One crank drives all six legs of a small walking robot. Positions are along its axis from the robot's middle.

- Three crankpins, at -17, 0 and +17 mm, each 7.5 mm off the axis. The outer two point one way and the middle one the opposite way.
- Each pin carries four link ends side by side, 4.4 mm in all. The links are 1 mm thick with 1.25 mm holes, can't be opened, and must be kept in place on the pin.
- Rails with 1.2 mm holes support it from 26 to 27 mm on both sides.
- A drive hub with a 1.15 mm bore sits from 27.5 to 35.9 mm on the + side. Its M2 set screw, at 29.2 mm, comes in square to the plane of the throws.
- The motor stalls at 55 N mm when a pupil holds a leg. The crank must not stay bent.
- 100 a year.

A single wire of 1.1 mm fits all the bores, and bending it avoids joints that could slip. All three throws lie in one plane, so twelve square bends make the crank and it can be checked lying flat.

The held leg chooses the material. The pin force is 55 / 7.5 = 7.3 N. On the middle pin, between rails 53 mm apart, it gives 97 N mm and 740 MPa. Soft wire would stay bent; stainless spring steel 301 springs back.

The links must slide on round the bends. With a centre-line radius of 2.2 mm, a 1 mm link needs a hole of 1.18 mm, so 1.25 passes. A radius of 1.1 mm would need 1.42. The bends start right beside the 4.4 mm of straight pin, and so keep the links there.

The driven end has a ground flat, 7.5 mm long and 0.2 deep, for the set screw. Both ends reach 35.6 mm and are chamfered to enter the holes.

The part in build123d (millimetres):

```python
"""Crank."""

from build123d import *

SHEET = 1  # white rigid PVC
WIRE = 1.1  # the gauge of a paper clip, in spring temper: soft wire would take a set when the motor stalls
THROW = 7.5
PLAY = 0.1  # between strips that turn on each other
LAYER = SHEET + PLAY
PAIR_PITCH = 17
CRANK_R = 2 * WIRE  # centre line of the bends
WEB_Y = 2 * LAYER + CRANK_R  # from the middle of a crankpin to its webs
CRANK_END = 35.6  # from the middle to each end
FLAT_L, FLAT_DEPTH = 7.5, 0.2  # ground on the driven end, for the set screw
WIRE_CHAMFER = 0.2
LOW = (Align.CENTER, Align.CENTER, Align.MIN)


def crank_line():
    """Corners of the flat crank along y: outer throws toward +x, the middle one toward -x."""
    points = [(0, -CRANK_END)]
    for pair in (-1, 0, 1):
        x, y = THROW if pair else -THROW, pair * PAIR_PITCH
        points += [(0, y - WEB_Y), (x, y - WEB_Y), (x, y + WEB_Y), (0, y + WEB_Y)]
    return points + [(0, CRANK_END)]


with BuildPart() as crank:
    with BuildLine() as line:
        FilletPolyline(*crank_line(), radius=CRANK_R)
    with BuildSketch(Plane.XZ.offset(CRANK_END)):
        Circle(WIRE / 2)
    sweep(path=line.line)
    chamfer(crank.faces().filter_by(GeomType.PLANE).edges(), WIRE_CHAMFER)
    with Locations((0, CRANK_END - FLAT_L / 2, WIRE / 2 - FLAT_DEPTH)):
        Box(WIRE, FLAT_L, WIRE, align=LOW, mode=Mode.SUBTRACT)

result = crank.part
```
